- What it does: stops a robot's turning upper body if it runs past its range at full speed, and is then thrown away. The castings must survive.
- Where it sits: in a downward boss on the turning body, 135 mm from the axis. The boss is 64 mm wide along the pin's path and 44 mm deep, reaches 19 mm further out than that radius, and can be bored to suit.
- What it hits: a radial rib, 16 mm thick, on the fixed base. Its top is 50 mm below the boss's face; the floor beside it is 71 mm below.
- Contact no sooner than 1° past ±170°.
- Energy 730 J; force on the rib 25 kN at most.
- A fitter must be able to drive out the old pin.
- 600 a year, and spares.

A hard pin would pass the blow on or snap, so I want one that bends. S355 bar, left soft, does that.

Contact 1° past the range allows a radius of 135 × sin 9° − 8 = 13 mm. I take 24 mm diameter. At a mean flow stress of 455 MPa the bending moment is 455 × 24³/6 = 1,050 N m. Over the 50 mm lever that is 21 kN, under the limit, and 730 J needs 730 / 1,050 = 0.70 rad, or 40°. These are calculated figures, so a crash test must confirm them.

The pin stands 68 mm out. It overlaps the rib by 18 mm and clears the floor by 3 mm. Bending by 40° lifts its tip about 16 mm, so it still holds.

It is plain all along, as a step at the boss would gather the strain there. 34 mm is pressed in, with 0.06 mm of grip. The boss needs an 8 mm hole through the 10 mm of iron above the bore, so that a fitter can drive out the old pin with a hardened drift. The turning body must come off the base first, as the pin has only 3 mm below it. Turning and two 1 mm chamfers finish it.

The part in CadQuery (millimetres):

```python
"""Stop pin of J1, the robot's upright axis. z = 0 is the boss's face, and +Z points down, out of the boss."""

import cadquery as cq

J1_PIN_D = 24
J1_PIN_SUNK = 34
J1_PIN_OUT = 68

TURNED_GRIP = 0.06  # of a turned piece in iron

result = (
    cq.Workplane("XY", origin=(0, 0, -J1_PIN_SUNK))
    .circle((J1_PIN_D + TURNED_GRIP) / 2)
    .extrude(J1_PIN_SUNK + J1_PIN_OUT)
    .faces("<Z or >Z")
    .edges()
    .chamfer(1)
)
```
